- Covers one side of a knee motor on a walking exoskeleton; a second cover closes the other side, meeting it at y 0.
- Datum: motor axis, on the drive housing's top face; z up, x toward the electronics box.
- Inside: motor 50 mm in diameter, z 28 to 84; brake 56 mm, z 84 to 108; encoder 30 mm, z 108 to 117. Leads run down the +x side into the box, which is open on top from x 40 to 55.
- Held on the motor's mount: M3 threads at x ±23, z 4, in a face 19.5 mm from the axis. The mount's foot is 75 x 39 mm and 8 mm high, with M4 screw heads up to z 12 at x ±34, y ±15; a tower 38 mm in diameter stands on it up to the motor.
- Housing below: x −40 to 40, 44 mm wide, with a side panel out to 23.5 mm.
- The motor must lose heat to the room. Hands and clothing brush the cover.
- Must come off with the motor and its wiring in place.
- 200 a year.

At 200 a year a mould would hardly pay for a shape that blends a round head into a square skirt. It is printed in PA12 powder with 2 mm walls.

The parting runs along the motor's axis, so the half comes off sideways without touching the leads. Its 33 mm inner radius leaves 5 mm round the lower brake and at least 2.5 mm at the brake's top edge; 6 mm stays free above the encoder.

Two M3 button-head screws hold it to the mount. Their 6.5 mm wells only cut into the cover's round bulge; toward the skirt's ends the heads stand 1.7 mm proud of its flat side, with their rounded edges outward. A third screw passes through a boss beside the motor's mount and ties the two halves together.

Seven slots, 26 x 2.5 mm, face the motor and let warm air out. The skirt reaches over the open box, and a tongue laps 25 mm down the housing's side, 0.2 mm clear of the panel.

The model, in FreeCAD:

```python
"""Knee cap B, on the -y side. The origin is on the motor's axis, 174 mm below the housing's top face, so z here is the brief's z plus 174."""

import math
import FreeCAD as App
import Part
from FreeCAD import Vector

CLEAR = {2.5: 2.9, 3: 3.4, 4: 4.5, 5: 5.5, 6: 6.6, 8: 9}
TAPPING_CLEAR, TAPPING_BOSS = 3.2, 6.5
SKIN = 2
HOUSING_Y = 22
HOUSING_TOP = 174
MOUNT_FOOT = (37.5, 19.5, 8)
KNEE_CAP = [(25, 146), (35, 190, 60), (35, 276, 40), (27, 299, 8), (14, 299), (14, 305, 2)]
CAP_SKIRT = [(174, -40, 55, 22, 3), (188, -40, 51, 22, 3), (232, -26, 28, 12, 8)]  # z, x from and to, half width, corner radius
CAP_TONGUE, CAP_TONGUE_Y = [(-15, 174), (-6, 149, 5), (6, 149, 5), (15, 174)], 23.7
CAP_SCREW_X, CAP_SCREW_Z, CAP_TIE = 23, 178, (-30.5, 194)
CAP_VENTS, CAP_VENT, CAP_DIMPLE = range(204, 250, 7), (26, 2.5), (8, 2)


def outline(corners):
    """A closed wire through corners (u, v) or (u, v, radius)."""
    points = [Vector(c[0], c[1], 0) for c in corners]
    runs = []
    for k, (corner, p) in enumerate(zip(corners, points)):
        if len(corner) < 3:
            runs.append([p])
            continue
        a = (points[k - 1] - p).normalize()
        b = (points[(k + 1) % len(points)] - p).normalize()
        r, half = corner[2], a.getAngle(b) / 2
        middle = (a + b).normalize()
        runs.append([p + a * (r / math.tan(half)), p + middle * (r / math.sin(half) - r), p + b * (r / math.tan(half))])
    edges = []
    for run, following in zip(runs, runs[1:] + runs[:1]):
        if len(run) == 3:
            edges.append(Part.Arc(*run).toShape())
        edges.append(Part.LineSegment(run[-1], following[0]).toShape())
    return Part.Wire(edges)


def rect(u0, u1, v0, v1, r):
    return outline([(u0, v0, r), (u1, v0, r), (u1, v1, r), (u0, v1, r)])


def upright(wire):
    """A face in (x, z) from a wire."""
    return Part.Face(wire.rotated(Vector(0, 0, 0), Vector(1, 0, 0), 90))


def pad(lo, hi, wire):
    """Extrudes a wire drawn in (x, z), from lo to hi towards -y."""
    return upright(wire).translated(Vector(0, -lo, 0)).extrude(Vector(0, lo - hi, 0))


def rod(d, lo, hi, x, z):
    """A cylinder from lo to hi towards -y."""
    return Part.makeCylinder(d / 2, hi - lo, Vector(x, -lo, z), Vector(0, -1, 0))


def cap_body(profile, wall):
    """The motor cap's outside, or with a wall its room: a round head that blends into a skirt on the housing."""
    rows = profile[:4] if wall else profile
    head = [(r[0] - wall, r[1] - wall * (r is rows[-1]), *(v - wall for v in r[2:])) for r in rows]
    section = upright(outline([(0, head[0][1]), *head, (0, head[-1][1])]))
    body = section.revolve(Vector(0, 0, 0), Vector(0, 0, 1), 360)
    skirt = [rect(x0 + wall, x1 - wall, wall - y, y - wall, r - wall).translated(Vector(0, 0, z)) for z, x0, x1, y, r in CAP_SKIRT]
    body = body.fuse(Part.makeLoft(skirt, True, True))
    below = Part.makeBox(120, 120, HOUSING_TOP - 100, Vector(-60, -60, 100))
    if not wall:
        below = below.cut(pad(CAP_TONGUE_Y, 70, outline(CAP_TONGUE)))
    return body.cut(below)


screws = [(x, CAP_SCREW_Z) for x in (-CAP_SCREW_X, CAP_SCREW_X)]
cap = cap_body(KNEE_CAP, 0).cut(cap_body(KNEE_CAP, SKIN))
cap = cap.cut(Part.makeBox(120, 60.1, 220, Vector(-60, -0.1, 100)))

for x, z in screws:
    cap = cap.fuse(rod(7, MOUNT_FOOT[1], HOUSING_Y - 1, x, z))
    cap = cap.cut(rod(CLEAR[3], MOUNT_FOOT[1], HOUSING_Y, x, z))
    cap = cap.cut(rod(6.5, HOUSING_Y, MOUNT_FOOT[1] + 12, x, z))

cap = cap.fuse(rod(TAPPING_BOSS + 2, 0, HOUSING_Y - 2.5, *CAP_TIE))
cap = cap.cut(rod(TAPPING_CLEAR, 0, SKIN, *CAP_TIE))
cap = cap.cut(rod(6, SKIN, 30, *CAP_TIE))

w, h = CAP_VENT
for z in CAP_VENTS:
    cap = cap.cut(pad(15, 40, rect(-w / 2, w / 2, z - h / 2, z + h / 2, 1)))

d, depth = CAP_DIMPLE
cap = cap.cut(Part.makeCylinder(d / 2, depth, Vector(0, 0, KNEE_CAP[-1][1] - depth)))

result = cap.removeSplitter()
Part.show(result)
```
